We need the lower cover of the drone's nose. Datum: the middle of the front crossbeam, on its axis.

- An upper cover meets yours at datum height. Its corners lie 90 mm behind at ±200 mm, 40 mm ahead at ±196 mm and 134 mm ahead at ±104 mm. Yours ends 90 mm behind.
- The crossbeam is 66 mm wide and leaves through both flanks. Its underside, 40 mm down, has M4 threads 1 mm behind at ±47 mm and 12 mm behind at ±90 mm.
- Two frame rails enter from behind at ±174.5 mm, each 25 mm wide and reaching 25 mm down. Screw heads stand 5 mm below them, 48 and 70 mm behind, and 2.2 mm out from their outer faces, 59 mm behind.
- A downward camera bar, 30 × 124 mm and 55 g, mounts outside, 82 mm ahead. It has M3 threads at ±24 mm and plugs on top near its middle.
- Another camera's cables enter at the rear centre.
- The landing gear's upper corners stand by your rear corners. They begin 80 mm behind, ±183 mm out and 31 mm down; below that the legs slope ahead and outward.

It faces wind, rain and sun, must come off for service, and should be light. Build 2,000 a year.

A cover that lives in the sun and carries almost nothing should be thin and weatherproof. I mould it in ASA with a 2.5 mm skin.

It is a tray 54 mm deep, 14 mm deeper than the crossbeam's underside. The flanks slope inward in two steps, which gives draft and stiffens the skin. The floor stays flat, so the camera bar can lie on it.

Everything that passes through the walls does so in notches open at the rim. The shell then drops straight down past crossbeam and rails, and the mould needs no slides. Its rear corners are cut off at a slant to clear the landing gear. The crossbeam's notches are 74 mm wide at the rim and 48 mm high, the rails' 32 by 32 mm. A smaller one at the rear, 24 mm wide, admits the cables.

Four bosses, 9 mm across, rise from the floor to the crossbeam and take the screws, so tightening them doesn't bend the floor. A 38 × 16 mm slot lets the camera's plugs through between its two screws.

Rain blows in through the notches, and the camera bar covers the slot. Without a drain, up to 3.5 mm of water can stand on the floor, round the plugs, before it spills out under the crossbeam. So a channel 5 mm wide is cut through the floor from the slot's front edge to 102 mm ahead of the datum. It opens 5 mm past the bar and lets the water out of both tray and slot.

The model, in CadQuery:

```python
"""Chin shell. Drawn with its floor up: z runs down from the datum's height, x runs aft, and the brief's datum lies at x = -358."""

import math
import cadquery as cq

CLEAR = {3: 3.4, 4: 4.5, 5: 5.5, 6: 6.6, 8: 8.4}


def pair(x, y):
    return [(x, -y), (x, y)]


def both(half):
    """A whole outline from its half on +y. A corner is (x, y, radius)."""
    return [*half, *((x, -y, r) for x, y, r in reversed(half))]


YOKE_X = {"Front": -358, "Rear": 381}
YOKE_H = 40
YOKE_BOSSES = [*pair(-1, 47), *pair(-12, 90)]
RAIL_H = 50
SKIN = 2.5
NOSE_PLAN = both([(-268, 200, 10), (-398, 196, 24), (-492, 104, 28)])
CHIN_PLAN = both([(NOSE_PLAN[0][0], 170, 6), (-304, 199, 10), *NOSE_PLAN[1:3]])
CHIN_LEVELS = [(0, 0), (24, [2, 3, 4, 5, 4, 3, 2, 1.5]), (54, [14, 24, 26, 26, 26, 24, 14, 3])]
CHIN_BAR_X = -440
MODULE_SCREWS = pair(0, 24)


def outline(corners, z=0):
    """A closed wire through the rounded corners."""
    points, runs = [cq.Vector(x, y, z) for x, y, _ in corners], []
    for k, ((_, _, r), p) in enumerate(zip(corners, points)):
        a, b = (points[k - 1] - p).normalized(), (points[(k + 1) % len(points)] - p).normalized()
        half = a.getAngle(b) / 2
        runs.append((p + a * (r / math.tan(half)), p + (a + b).normalized() * (r / math.sin(half) - r), p + b * (r / math.tan(half))))
    edges = []
    for run, following in zip(runs, runs[1:] + runs[:1]):
        edges.append(cq.Edge.makeThreePointArc(*run))
        edges.append(cq.Edge.makeLine(run[-1], following[0]))
    return cq.Wire.assembleEdges(edges)


def inset(corners, by, tighter=0):
    """The outline with its sides moved in, each by its own amount; outer radii shrink by tighter."""
    n = len(corners)
    hand = math.copysign(1, sum(corners[k - 1][0] * c[1] - c[0] * corners[k - 1][1] for k, c in enumerate(corners)))
    inward = [cq.Vector(0, 0, hand).cross(cq.Vector(*corners[(k + 1) % n][:2]) - cq.Vector(*c[:2])).normalized() for k, c in enumerate(corners)]
    moved = []
    for k, c in enumerate(corners):
        a, b = inward[k - 1], inward[k]
        turn = a.cross(b).z
        r = max(c[2] - tighter * math.copysign(1, turn * hand), 0.3)
        moved.append((c[0] + (by[k - 1] * b.y - by[k] * a.y) / turn, c[1] + (by[k] * a.x - by[k - 1] * b.x) / turn, r))
    return moved


def faceted(plan, levels, wall=0):
    """A cover's body, lofted through levels (z, how far each side stands in). With a wall: the room inside, open at the first level."""
    rows = [(z, by if isinstance(by, list) else [by] * len(plan)) for z, by in levels]
    if wall:
        def inner(k, side, z):
            (z0, a), (z1, b) = rows[k], rows[k + 1]
            slope = (b[side] - a[side]) / (z1 - z0)
            return a[side] + slope * (z - z0) + wall * math.hypot(1, slope)
        heights = [rows[0][0] - 1, *(z - 0.4 * wall for z, _ in rows[1:-1]), rows[-1][0] - wall]
        rows = [(z, [max(inner(i, side, z) for i in (k - 1, k) if 0 <= i < len(rows) - 1) for side in range(len(plan))]) for k, z in enumerate(heights)]
    return cq.Workplane(obj=cq.Solid.makeLoft([outline(inset(plan, by, wall), z) for z, by in rows], True))


def peg(at, d, z0, z1, draft=1):
    """A boss or core pin, d across at z0 and narrowing toward z1."""
    h = abs(z1 - z0)
    return cq.Workplane(obj=cq.Solid.makeCone(d / 2, d / 2 - h * math.tan(math.radians(draft)), h, cq.Vector(*at, z0), cq.Vector(0, 0, z1 - z0)))


def notch(y0, y1, height, x0, x1, r=2):
    """An opening along x in a wall's rim, with drafted sides."""
    lean = 0.06 * (height + 1)
    return (
        cq.Workplane("YZ", origin=(x0, 0, 0))
        .polyline([(y0, -1), (y1, -1), (y1 - lean, height), (y0 + lean, height)])
        .close()
        .extrude(x1 - x0)
        .edges("|X and >Z")
        .fillet(r)
    )


def nose_notches(height):
    """Openings for the front crossbeam (the yoke) and the rails."""
    x = YOKE_X["Front"]
    yoke = [notch(-x - 37, -x + 37, height, *sorted((k * 150, k * 210)), 4).rotate((0, 0, 0), (0, 0, 1), 90) for k in (-1, 1)]
    return yoke + [notch(*sorted((k * 158, k * 190)), RAIL_H / 2 + 7, -300, -262) for k in (-1, 1)]


CHIN_SCREWS = [(YOKE_X["Front"] - x, y) for x, y in YOKE_BOSSES]

floor = CHIN_LEVELS[-1][0]
shell = faceted(CHIN_PLAN, CHIN_LEVELS).cut(faceted(CHIN_PLAN, CHIN_LEVELS, SKIN))
for opening in nose_notches(YOKE_H + 8):
    shell = shell.cut(opening)
shell = shell.cut(notch(-12, 12, 16, -276, -262, 6))  # camera cable
for at in CHIN_SCREWS:
    shell = shell.union(peg(at, 9, floor - 1, YOKE_H))
for at in CHIN_SCREWS:
    shell = shell.cut(peg(at, 4.8, YOKE_H, floor, 0.6))

bar = cq.Workplane("XY", origin=(CHIN_BAR_X, 0, floor))
shell = shell.cut(bar.slot2D(38, 16, 90).extrude(-SKIN))
# drain channel, from the slot to 5 past the bar's front edge
shell = shell.cut(bar.pushPoints([(-10, 0)]).slot2D(20, 5).extrude(-SKIN))
shell = shell.cut(bar.pushPoints(MODULE_SCREWS).circle(CLEAR[3] / 2).extrude(-SKIN))

result = shell
```
